Two small gears on top of a torch slide need protection from weld spatter and fingers. The datum is the first gear's axis on the flat deck below. The gears are 19 mm over their teeth, at (0, 0) and (−13.9, 9.8), and reach 9 mm above the deck.

Three posts, 9.5 mm high, rise from the deck. One has an M3 thread in its top at (25, 4.5). The others have M2.5 threads 5 mm above the deck: one opens towards −y at (−10.5, −13.3), the other towards −x at (−28.3, 4). A cover below, 61 mm wide and centred on x = 0, has its outer face at y = 23.5; the two should look like one housing. There is no load beyond knocks. 150 a year are required, and service must not disturb the gears.

The part is a shallow lid, 61 × 39 mm and 11.4 mm high, so its sides run on from the cover below. I mill it from 6061. A bent sheet would leave slits at the corners for spatter, and a drawn lid needs a tool that 150 a year would not repay.

The roof rests on the 9.5 mm posts, which leaves 0.5 mm over the gears. A gap of 0.1 mm at the rim makes sure the posts, not the rim, take the screw's force.

Walls and roof are 2 mm thick. The upper edge is rounded to 3 mm against knocks and snagging hoses, which leaves about 1.6 mm at that edge. The inner corners have 3.2 mm radii for a 6 mm cutter.

One M3 screw goes in from above and two M2.5 screws from the sides. With these out, the lid lifts straight off and the gears stay put.

The model, in OpenSCAD:

```openscad
// Weave cap. The first gear's axis stands at x = -30.5, y = 54.5, and the deck is at z = 84.

$fn = 96;
eps = 0.01;

CLEAR_2_5 = 2.9;
CLEAR_3 = 3.4;
WEAVE_OUT = 78;
WEAVE_TOP = 84;
CAP_X = [-61, 0];
CAP_IN = 39;
CAP_H = 11.5;
CAP_WALL = 2;
CAP_EDGE = 3;
CAP_TOP_SCREW = [-5.5, 59];
CAP_SIDE_SCREW = -41;
CAP_END_SCREW = 58.5;
CAP_SCREW_Z = 89;

LEFT = [0, -90, 0];
DOWN = [90, 0, 0];
FRONT = [0, 0, 0];

x0 = CAP_X[0];
x1 = CAP_X[1];
top = WEAVE_TOP + CAP_H;
wall = CAP_WALL;
corner = 4;
inner_corner = 3.2;

// An upright post of radius r whose top edge is rounded by edge.
module post(r, h, edge) {
    rotate_extrude()
        polygon(concat(
            [[0, 0], [r, 0]],
            [for (i = [0 : 24])
                let (a = i * 90 / 24)
                [r - edge + edge * cos(a), h - edge + edge * sin(a)]],
            [[0, h]]
        ));
}

module shell() {
    hull()
        for (x = [x0 + corner, x1 - corner], y = [CAP_IN + corner, WEAVE_OUT - corner])
            translate([x, y, WEAVE_TOP + 0.1])
                post(corner, CAP_H - 0.1, CAP_EDGE);
}

module cavity() {
    inset = wall + inner_corner;
    translate([x0 + inset, CAP_IN + inset, WEAVE_TOP])
        linear_extrude(CAP_H - wall)
            offset(r = inner_corner)
                square([x1 - x0 - 2 * inset, WEAVE_OUT - CAP_IN - 2 * inset]);
}

// A hole through a wall, whose mouth is at point and looks along out.
module drill(point, out, d, depth) {
    translate(point)
        rotate(out)
            translate([0, 0, -depth - eps])
                cylinder(d = d, h = depth + 2 * eps);
}

difference() {
    shell();
    cavity();
    drill([CAP_TOP_SCREW[0], CAP_TOP_SCREW[1], top], FRONT, CLEAR_3, wall);
    drill([CAP_SIDE_SCREW, CAP_IN, CAP_SCREW_Z], DOWN, CLEAR_2_5, wall);
    drill([x0, CAP_END_SCREW, CAP_SCREW_Z], LEFT, CLEAR_2_5, wall);
}
```
